- Job: on an AGV's steering drive, press a limit switch near each end of steering, then act as the solid stop.
- Datum: steering axis and the fixed ring's underside; angles from the cam's middle, steering straight.
- Fixed ring above: two M5 screws come down at radius 122 mm, ±6.5°, reaching 7.5 mm below it. A 6 mm dowel between them stands out 8 mm.
- Plate turning below: top face 7 mm down. The cam runs into recesses 13.4 mm deep from the datum, between radii 111 and 132 mm, with 3.5 mm corners. Their radial end walls stand at ±154° and must be met at 135° of steering.
- Switch rollers at ±141° reach in to radius 125.7 mm and may be pushed out to 129.1 mm. They must be pressed by 131° and stay pressed.
- Stop force: 9.3 kN along the circle.
- Indoors, damp dust. 400 a year.

The stop sets the ends: 154° − 135° puts them 19° either side of the middle.

The cam is 12.5 mm thick. That overlaps the end wall by 5.5 mm and leaves 0.9 mm over the recess floor. Each end face runs from radius 115 to 121 mm, so it clears the wall's rounded corner and meets the flat part on 6 × 5.5 = 33 mm². At 9.3 kN that is about 280 N/mm², which C45 bears.

The crest lies at radius 128.7 mm. It lifts the roller 3 mm and stays 0.4 mm short of the lever's end. It spans ±11°, so the roller is fully up at about 130° and still on the crest at the stop. Between end and crest a straight flank rises 7.7 mm over 8°, a slope of about 24° that the roller can climb.

The outline is milled from bar in one clamping with both M5 threads and the dowel hole. The hole is 8.5 mm deep; the dowel takes the blow, not the screws. Nickel keeps off rust.

The model, in build123d:

```python
"""Limit cam. The origin is the mouth of the dowel hole, in the face that lies against the ring; the steering axis stands at y = -122, and z is up."""

import math
from build123d import *

DOWEL = 6
CAM_IN, CAM_TIP, CAM_OUT, CAM_H, CAM_HALF, CAM_CREST = 115, 121, 128.7, 12.5, 19, 11
CAM_SCREW_R = 122
CAM_SCREW_ANGLE = 6.5
CAM_DOWEL_DEPTH = 8.5
DOWN = (Align.CENTER, Align.CENTER, Align.MAX)


def polar(radius, angle):
    return radius * math.cos(math.radians(angle)), radius * math.sin(math.radians(angle))


def drill(diameter, depth):
    Cylinder(diameter / 2, depth, align=DOWN, mode=Mode.SUBTRACT)


CAM_POINTS = [polar(CAM_SCREW_R, 90 + side * CAM_SCREW_ANGLE) for side in (-1, 1)]


def cam_outline():
    with BuildSketch() as outline:
        with BuildLine():
            ThreePointArc(polar(CAM_IN, 90 - CAM_HALF), (0, CAM_IN), polar(CAM_IN, 90 + CAM_HALF))
            ThreePointArc(polar(CAM_OUT, 90 - CAM_CREST), (0, CAM_OUT), polar(CAM_OUT, 90 + CAM_CREST))
            for side in (-1, 1):
                Polyline(polar(CAM_IN, 90 + side * CAM_HALF), polar(CAM_TIP, 90 + side * CAM_HALF), polar(CAM_OUT, 90 + side * CAM_CREST))
        make_face()
    return Pos(0, -CAM_SCREW_R) * outline.sketch


CAM_HOLES = [(x, y - CAM_SCREW_R) for x, y in CAM_POINTS]

with BuildPart() as cam:
    extrude(cam_outline(), CAM_H, dir=(0, 0, -1))
    with Locations(*CAM_HOLES):
        drill(5, CAM_H)
    drill(DOWEL, CAM_DOWEL_DEPTH)

result = cam.part
```
